- Keeps the outer ring of a pivot bearing fast in the tilting hand of a robot's wrist.
- Bearing: 6911, 55 × 80 × 13 mm. Its outer ring's face runs from 72 to 80 mm diameter; inside that, seal and inner ring must stay free.
- Housing: aluminium, with a flat face round the bearing. The ring stands 0.1 mm proud of it.
- A gauge notch in that face begins 50.5 mm from the axis.
- The fork's arm passes 10 mm from the face. On its way into the fork the hand is held 3.9 mm nearer to that arm, so everything must stay within 6.1 mm of the face.
- The housing may reach about 80 °C. Its seat then grows away from the ring, which is pressed in by at most 0.035 mm.
- One per robot, 1,000 a year.

From 20 to 80 °C the aluminium seat outgrows the steel ring by about 11.5 × 10⁻⁶ × 80 × 60 = 0.055 mm. That is more than the 0.035 mm press, so the ring could creep and needs clamping on its face.

A flat ring does this, laser cut from 2 mm DC01 and zinc plated. Its 74 mm bore covers 3 mm of the outer ring and stays 1 mm clear of the seal on each side. The outside is 100 mm, just short of the gauge notch.

Six M4 screws on a 91 mm circle fit between the bearing's seat and the plate's edge. Because the ring stands 0.1 mm proud, the screws draw the plate onto the ring before it meets the housing. With low button heads the whole takes under 5 mm of the 6.1 mm available.

CAD program (FreeCAD, mm):

```python
"""Pivot retainer."""

import math

import FreeCAD as App
import Part
from FreeCAD import Vector

CLEAR = {3: 3.4, 4: 4.5, 5: 5.5, 6: 6.6, 8: 9, 10: 11, 12: 13.5, 16: 17.5, 20: 22}


class Retainer:
    def __init__(self, bore, d, t, circle, screws, size):
        self.bore = bore
        self.d = d
        self.t = t
        self.circle = circle
        self.screws = screws
        self.size = size


PIVOT_RETAINER = Retainer(74, 100, 2, 91, 6, 4)


def polar(r, angle, centre=(0, 0)):
    return (centre[0] + r * math.cos(math.radians(angle)), centre[1] + r * math.sin(math.radians(angle)))


def circle(d, count, start=0, centre=(0, 0)):
    return [polar(d / 2, start + 360 * k / count, centre) for k in range(count)]


def retainer_holes(retainer, centre=(0, 0)):
    return circle(retainer.circle, retainer.screws, 180 / retainer.screws, centre)


retainer = PIVOT_RETAINER

plate = Part.makeCylinder(retainer.d / 2, retainer.t)
holes = [Part.makeCylinder(retainer.bore / 2, retainer.t)]
for x, y in retainer_holes(retainer):
    holes.append(Part.makeCylinder(CLEAR[retainer.size] / 2, retainer.t, Vector(x, y, 0)))

result = plate.cut(holes)
Part.show(result)
```
